Two upright shafts in a tricycle's steering are joined by a push rod, with the same arm on each shaft's foot. Four a year.

Datum: the shaft's axis, with the arm pointing sideways, as it does on the front shaft when the wheels are straight.

- Shaft: 28.56 mm. The arm's top bears on a bearing ring, 16 mm above the shaft's foot. A 6 mm pin crosses arm and shaft fore and aft, 7 mm below that ring.
- The rod's M8 bolt stands 72 mm out. It comes from below and screws 11 mm into the arm, without a nut. The rod pushes or pulls with up to 650 N; the torque reaches 30 N m.
- On the front shaft the arm must also end the steering's travel: free to 35° each way, stopped by 37°. A fixed bar behind that shaft has its front corners 42 mm back and 22.5 mm to either side.
- Unprotected from the road.

Here the stop decides the shape. Each corner lies 47.6 mm from the axis, 28.2° off straight back. A straight flank 21 mm behind the axis reaches it when cos⁻¹(21/47.6) − 28.2° = 35.7°. The touch comes 43 mm along the flank, so the flank stays straight past that on both sides of the shaft. That is why the arm has a heel opposite the rod.

The same 21 mm leaves 6.7 mm of wall at the cross pin. 30 N m over the 28.6 mm bore is 1.05 kN on each side, or 26 MPa on the hole, which 6061-T6 carries easily.

The arm is 14 mm thick, so the shaft's foot stands 2 mm below it. Towards the rod it narrows to about 25 mm at the bolt's hole, which is tapped M8 right through.

It is milled from plate. The pin's hole is reamed in a jig, since any looseness there would become play at the wheels.

The model, in CadQuery:

```python
"""Drag arm."""

import cadquery as cq

STEERER_D = 28.6
ARM_T = 14
ARM_W = 42
DRAG_R = 72
CROSS_PIN = 6


def plate(corners, z0, z1):
    """A plate through corners (x, y, radius)."""
    body = cq.Workplane("XY", origin=(0, 0, z0)).polyline([c[:2] for c in corners]).close().extrude(z1 - z0)
    for x, y, r in corners:
        body = body.edges(cq.selectors.NearestToPointSelector((x, y, (z0 + z1) / 2))).fillet(r)
    return body


def make_drag_arm():
    """On the front shaft its straight flank meets the fixed bar at either lock."""
    half = ARM_W / 2
    arm = plate([(-50, 8, 4), (-16, -half, 16), (18, -half, 30), (DRAG_R + 11, -10, 9), (DRAG_R + 11, 10, 9), (50, half, 20), (-50, half, 4)], 0, ARM_T)
    steerer = cq.Workplane("XY").circle(STEERER_D / 2).extrude(ARM_T)
    cross_pin = cq.Workplane("XZ").center(0, ARM_T / 2).circle(CROSS_PIN / 2).extrude(30, both=True)
    drag = cq.Workplane("XY").center(DRAG_R, 0).circle(8 / 2).extrude(ARM_T)  # tapped M8
    return arm.cut(steerer).cut(cross_pin).cut(drag)


result = make_drag_arm()
```
